Behind the robot's foot, one plate has to carry two connection boxes and cover the mouth of the cable tunnel, where a low gap at the floor may stay open. It draws out with the harness for service.

Measure from the robot's middle plane and from the floor.
- Foot: flat face, 98 high, with M8 threads at ±133, 48 and 76 up. The tunnel's mouth is 230 wide and 84 high.
- Boxes: each 220 wide and 180 high, centred at ±113 and 105 up, the power box on the robot's left. Each has M6 threads in its end, at ±100 and ±80 from its own centre, reached from the plate's foot side.
- Harness: two grommets for 40 mm holes, inside the tunnel's width, one into each box.
- Cable support in the tunnel: two M5 threads at ±20, 76 up.
- Three M6 earth studs with 4 mm of thread, all within the power box's outline: two inside the box, one on the plate's foot side.

A fitter may lean on a box: 500 N, 200 mm out. The boxes are IP65, the tunnel is not. 1,000 a year.

One flat plate can do all of this: 446 × 180 × 6 mm, cut by laser from S355, with the small holes drilled and the earth threads tapped. It is powder coated with the earth points masked.

- **Outline.** It is the two boxes' own outline, with the 6 mm gap between them, so it closes both. Its lower edge stands 15 mm off the floor, so the tunnel's mouth is covered but not sealed.
- **Thickness.** 500 N at 200 mm is 100 N m. Of one box's width, the grommet's hole and a foot hole leave 174 mm: 174 × 6²/6 = 1,044 mm³ gives 96 MPa, against a yield point of 355 MPa. Six millimetres also hold the studs' M6 threads without nuts.
- **Fixings.** Four 9 mm holes for the foot, eight 6.6 mm for the boxes and two 5.5 mm for the cable support. The boxes are screwed on from behind before the plate goes to the foot.
- **Sealing.** The boxes' ends are bedded in flange sealant. The holes for the foot, the cable support and the earth studs open into the boxes, so the heads of those six screws and the studs' threads are set in sealant too.
- **Grommets.** Their holes are at ±55 and 56 up, well inside the tunnel's mouth.
- **Earth studs.** They stand 160 up, above the foot's face, so the one on the plate's foot side can be reached.

The model, in build123d:

```python
"""Connector plate.

The origin is the plate's middle, 105 above the floor, on its foot side: x to the robot's left, y down, z toward the boxes.
"""

import math
from dataclasses import dataclass
from build123d import *

PITCH = {3: 0.5, 4: 0.7, 5: 0.8, 6: 1, 8: 1.25, 10: 1.5, 12: 1.75, 16: 2, 20: 2.5, 27: 2, 78: 1.5}
FINE = 1.5  # pitch of fine threads
FOOT_FLAT = 476
TUNNEL_HALF = 115
BOX_WIDTH = 220
BOX_HEIGHT = 180
BOX_Y = 113
BOX_Z = 105
BOX_PLATE = 6


def up(z, x=0, y=0):
    return Plane((x, y, z), (1, 0, 0), (0, 0, 1))


def rear(x, y=0, z=0):
    return Plane((x, y, z), (0, 1, 0), (-1, 0, 0))


def corners(width, height, *radius, x=0, y=0):
    return [(x + u * width / 2, y + v * height / 2, *radius) for u, v in ((-1, -1), (1, -1), (1, 1), (-1, 1))]


CENTRE = ((0, 0),)


def blends(points):
    """Start, middle and end of the arc at each corner (x, y, radius); a corner (x, y) is one point."""
    out = []
    for a, b, c in zip(points[-1:] + points[:-1], points, points[1:] + points[:1]):
        p = Vector(b[:2])
        if len(b) < 3:
            out.append((p,))
            continue
        u, v = (Vector(a[:2]) - p).normalized(), (Vector(c[:2]) - p).normalized()
        half = math.acos(u.dot(v)) / 2
        leg = b[2] / math.tan(half)
        out.append((p + u * leg, p + (u + v).normalized() * (b[2] / math.sin(half) - b[2]), p + v * leg))
    return out


def outline(points):
    arcs, edges = blends(points), []
    for arc, following in zip(arcs, arcs[1:] + arcs[:1]):
        if len(arc) == 3:
            edges.append(Edge.make_three_point_arc(*arc))
        if (arc[-1] - following[0]).length > 1e-5:
            edges.append(Edge.make_line(arc[-1], following[0]))
    return Wire(edges)


CUT = Mode.SUBTRACT


def pad(plane, points, height, mode=Mode.ADD):
    extrude(plane * Face(outline(points)), amount=height, dir=plane.z_dir, mode=mode)


def revolved(plane, points):
    """The solid of a half section (radius, height[, corner radius]) about the plane's normal."""
    return Solid.revolve(Plane.XZ * Face(outline(points)), 360, Axis.Z).moved(plane.location)


def boss(plane, d, height, mode=Mode.ADD, spots=CENTRE):
    with BuildSketch(plane) as sketch:
        with Locations(*spots):
            Circle(d / 2)
    extrude(sketch.sketch, amount=height, mode=mode)


@dataclass
class Holes:
    """Drilled down from a plane. The depth is that of the full diameter, or of the thread."""
    plane: Plane
    spots: list
    d: float
    depth: float
    tapped: bool = False
    through: bool = False
    reamed: bool = False
    fine: bool = False
    rise: float = 0
    countersink: float = 0

    @property
    def pitch(self):
        return FINE if self.fine else PITCH[self.d]

    @property
    def drill(self):
        return round(self.d - self.pitch + 0.001, 1) if self.tapped else self.d - (0.2 if self.d < 13 else 0.5) * self.reamed

    @property
    def drilled(self):
        return self.depth + (0 if self.through else 3 * self.pitch if self.tapped else 2 * self.reamed)

    def solids(self):
        r, core = self.d / 2, self.drill / 2
        section = [(0, self.rise), (r, self.rise), (r, -self.depth)]
        if self.countersink:
            section[1:2] = (self.countersink / 2, 0), (r, r - self.countersink / 2)
        if self.drilled > self.depth:
            section += [(core, -self.depth), (core, -self.drilled)]
        section.append((0, -self.drilled - (0 if self.through else core / math.tan(math.radians(59)))))
        return [revolved(Plane(self.plane.location * Pos(*spot)), section) for spot in self.spots]


def machine(*features):
    if features:
        add([solid for feature in features for solid in feature.solids()], mode=CUT)


def clear(screw):
    return {3: 3.4, 4: 4.5, 5: 5.5, 6: 6.6, 8: 9, 10: 11, 12: 13.5, 16: 17.5}[screw]


BOX_PLATE_HOLES = Holes(rear(-FOOT_FLAT, 0, 62), corners(2 * TUNNEL_HALF + 36, 28), 8, 14, tapped=True)


@dataclass
class Flat:
    """Cut from sheet: an outline, windows, round holes as (diameter, spots), and what is machined afterwards."""
    thickness: float
    points: list
    windows: list = ()
    holes: list = ()
    cuts: list = ()


BOX_SPOTS = corners(BOX_WIDTH - 20, BOX_HEIGHT - 20)
BOX_PLATE_SPOTS = [(y, BOX_Z - BOX_PLATE_HOLES.plane.origin.Z + z) for y, z in BOX_PLATE_HOLES.spots]
GROMMET_Y = 55
GROMMET_Z = 56
GROMMET_D = 40
CARRIER, CARRIER_Z = (145, 70, 10), 71
CARRIER_END = Holes(rear(0, 0, CARRIER[2] / 2), [(-20, 0), (20, 0)], 5, 12, tapped=True)
CARRIER_SPOTS = [(y, BOX_Z - CARRIER_Z - CARRIER[2] / 2) for y, _ in CARRIER_END.spots]
PLATE_EARTH_SPOTS = [(150, -55), (60, -55), (100, -55)]
CONNECTOR_PLATE = Flat(BOX_PLATE, corners(2 * BOX_Y + BOX_WIDTH, BOX_HEIGHT, 12), [],
                       [(GROMMET_D, [(side * GROMMET_Y, BOX_Z - GROMMET_Z) for side in (-1, 1)]), (clear(8), BOX_PLATE_SPOTS),
                        (clear(6), [(x + side * BOX_Y, y) for side in (-1, 1) for x, y in BOX_SPOTS])],
                       [Holes(up(BOX_PLATE), CARRIER_SPOTS, clear(5), BOX_PLATE, through=True),
                        Holes(up(BOX_PLATE), PLATE_EARTH_SPOTS, 6, BOX_PLATE, tapped=True, through=True)])
piece = CONNECTOR_PLATE

with BuildPart() as part:
    pad(Plane.XY, piece.points, piece.thickness)
    for window in piece.windows:
        pad(Plane.XY, window, piece.thickness, CUT)
    for d, spots in piece.holes:
        boss(Plane.XY, d, piece.thickness, CUT, spots)
    machine(*piece.cuts)

result = part.part
```
